At each end of a sliding carriage a cheek holds two 40 mm guide bars, at heights of 395 and 1,075 mm on one vertical line. Distances count rearward from that line. The cheek's outer face is welded to a post flange that runs from -190 to -120 mm, and to a 60 × 80 mm arm that starts at -120 mm with its middle 790 mm high. A wheel lifts this arm with 5.9 kN at 1,432 mm. On one side the carriage's cylinder is bolted to the inner face by four M12 at ±32 mm about (0, 570), and pushes or pulls with 20 kN along the bars. Bolt heads on the carriage come within 9 mm of the inner face. Caps of 58 mm, bolted to the bars' ends, bear on the outer face and keep the bars in. Two 60 mm square tubes cross the cheek's plane, with their middles at (-200, 395) and (-90, 1,075), and the cheek must clear them. The yearly need is 40, for dusty outdoor work.

The cylinder's push decides the thickness, because it bends the plate outward from its weld on the post, 120 mm away. With the 278 mm of height below the window at work, 20,000 × 120 / (278 × 15² / 6) = 230 MPa. At 10 mm it would be 518 MPa, above S355's yield. So the plate is 15 mm, laser-cut, with both sides alike.

The arm's load acts in the plate's own plane, where it is very stiff. A tail reaches 130 mm behind the bars and is 110 mm high at its end, so the 80 mm arm has 15 mm above and below for its welds there. The window interrupts these welds from -85 to 5 mm, and leaves at least 35 mm of each seam in front of it and 125 mm behind. The middles of these lengths lie 170 mm apart, so the front pair takes 5,900 × 1,365 / 170 = 47 kN. With a 4 mm throat that is 47,400 / (2 × 35 × 4) = 169 MPa, below the 240 MPa or so that fillets in S355 may carry.

The bar holes are 40.8 mm. That play lets long bars slide in after coating, and small errors of welding don't bind them. At least 24 mm of plate surrounds each hole. A window of 90 × 220 mm takes out 2.2 kg.

CAD program (build123d, mm):

```python
"""Bar cheek, drawn flat: the first coordinate runs rearward, with the bars' line at 520, and the second is the height above the ground."""

from build123d import *

CLEAR = {3: 3.4, 4: 4.5, 5: 5.5, 6: 6.6, 8: 9, 10: 11, 12: 13.5, 16: 17.5, 20: 22}  # clearance holes, ISO 273
LOWER_TUBE = (320, 395)
UPPER_TUBE = (430, 1075)
BAR_D = 40
BAR_Y = 520
BAR_CHEEK_T = 15
BAR_Z = (LOWER_TUBE[1], UPPER_TUBE[1])
BAR_CHEEK = [(345, 480, 10), (470, 440, 20), (470, 350, 30), (572, 350, 40), (572, 650), (650, 735, 10), (650, 845, 10), (572, 930), (572, 1120, 40), (475, 1120, 30), (475, 1015, 10), (345, 1015, 10)]
BAR_CHEEK_WINDOW = (480, 850, 90, 220, 30)
BAR_PLAY = 0.8
SHIFT_Z = 570
SHIFT_SCREWS = [(u, v) for u in (-32, 32) for v in (-32, 32)]


def shape(corners, holes=(), windows=()):
    """A flat outline with its round holes and its windows (u, v, width, height, radius)."""
    with BuildSketch() as sketch:
        with BuildLine():
            Polyline(*[corner[:2] for corner in corners], close=True)
        make_face()
        for u, v, *radius in corners:
            if radius:
                fillet(sketch.vertices().sort_by_distance((u, v, 0))[0], radius[0])
        for u, v, d in holes:
            with Locations((u, v)):
                Circle(d / 2, mode=Mode.SUBTRACT)
        for u, v, width, height, radius in windows:
            with Locations((u, v)):
                RectangleRounded(width, height, radius, mode=Mode.SUBTRACT)
    return sketch.sketch


def sized(points, d, at=(0, 0)):
    return [(at[0] + u, at[1] + v, d) for u, v in points]


with BuildPart() as part:
    holes = [(BAR_Y, z, BAR_D + BAR_PLAY) for z in BAR_Z] + sized(SHIFT_SCREWS, CLEAR[12], (BAR_Y, SHIFT_Z))
    extrude(shape(BAR_CHEEK, holes, [BAR_CHEEK_WINDOW]), BAR_CHEEK_T)

result = part.part
```
